Connects a fuse to the contactor above it, for up to 50 A at 400 V DC.

- Datum: the seat of the fuse's M8 stud; y up the panel, z out from it.
- Contactor stud: M5, at y 76, with its seat at z 28.
- The M8 nut's washer is 18 across, the M5 nut's 11.
- A live fuse clip starts 11.75 below the datum.
- The contactor's foot begins at y 58. An insulating barrier stands 8 above its stud's centre.
- Equal circuits lie side by side every 60.
- The strap goes on and comes off from the front.
- Air up to 65 °C.
- Yearly need: 480.

Two seats at different heights call for a Z. The strap is ETP copper, 18 × 2, laser cut, bent twice and tinned. Its step is 28, so both ends lie flat on their seats.

The 18 width gives the M8 washer a full seat. The plain section is 36 mm², or 1.4 A/mm² at 50 A. Beside the 9 mm hole 18 mm² remains, which is 2.8 A/mm² even if all the current had to pass there. It also leaves 42 between neighbouring circuits.

The upright part stands at y 35, between the fuse's washer and the contactor's foot, with room for a socket on the nut. The lower tail ends 10 below the fuse stud, 1.75 short of the clip. The upper one ends 6 past the contactor's stud, 2 short of the barrier. Holes of 9 and 5.5 take up small errors between the two devices.

CAD program (build123d, mm):

```python
"""Light strap."""

from collections import namedtuple
from itertools import pairwise
from build123d import *

UP = Vector(0, 0, 1)


def both(v):
    return [-v, v]


PLATE = 2
CLEAR = {3: 3.4, 4: 4.5, 5: 5.5, 6: 6.6, 8: 9, 10: 11, 12: 13.5}
LINK_T = 2
SUPPORT_H = 30
STRAP_KNEE = 35
STRAP_TAIL = 10
FUSE_Z = 1250
CONTACTOR_Z = 1385
FUSE_STUD = 50
Contactor = namedtuple("Contactor", "name d h stud pitch strap")
LIGHT = Contactor("Light", 40, 58, 5, 18, 18)


def bend_radius(t):
    """Inside: one punch folds all the sheet, and bars bend on their thickness."""
    return max(t, PLATE)


CUT, MIDDLE = Mode.SUBTRACT, ((0, 0),)


def pull(sketch, plane, start, end, mode):
    """Extrudes a sketch between two levels over a plane, into the part that is being built."""
    extrude(plane.offset(min(start, end)) * sketch.sketch, abs(end - start), dir=plane.z_dir, mode=mode)


def disc(d, start, end, at=MIDDLE, mode=Mode.ADD, plane=Plane.XY):
    with BuildSketch() as sketch:
        with Locations(*at):
            Circle(d / 2)
    pull(sketch, plane, start, end, mode)


def outline(corners):
    """A polygon; a third number rounds that corner."""
    with BuildSketch() as sketch:
        Polygon(*[corner[:2] for corner in corners], align=None)
        for u, v, r in (corner for corner in corners if len(corner) == 3):
            fillet(sketch.vertices().sort_by_distance((u, v, 0))[0], r)
    return sketch


def prism(corners, start, end, mode=Mode.ADD, plane=Plane.XY):
    pull(outline(corners), plane, start, end, mode)


def holes(d, at=MIDDLE, start=-10, end=10, plane=Plane.XY):
    disc(d, start, end, at, CUT, plane)


def strip(path, t, start, end, plane=Plane.XZ):
    """Sheet that is folded square along this middle line."""
    points, r = [Vector(p) for p in path], bend_radius(t)
    lefts = [UP.cross(b - a).normalized() * t / 2 for a, b in pairwise(points)]
    sides = []
    for side in (1, -1):
        bends = [(*tuple(p + (a + b) * side)[:2], r if side * a.cross(b).Z > 0 else r + t) for p, (a, b) in zip(points[1:], pairwise(lefts))]
        sides += [tuple(points[0] + lefts[0] * side)[:2], *bends, tuple(points[-1] + lefts[-1] * side)[:2]][::side]
    prism(sides, start, end, plane=plane)


kind = LIGHT

reach, knee, rise = CONTACTOR_Z - kind.pitch / 2 - FUSE_Z - FUSE_STUD, STRAP_KNEE, kind.h - SUPPORT_H
with BuildPart() as strap:
    strip([(-STRAP_TAIL, LINK_T / 2), (knee, LINK_T / 2), (knee, rise + LINK_T / 2), (reach + kind.stud + 1, rise + LINK_T / 2)], LINK_T, *both(kind.strap / 2), Plane.YZ)
    holes(CLEAR[8])
    holes(CLEAR[kind.stud], [(0, reach)], 0, kind.h)

result = strap.part
```
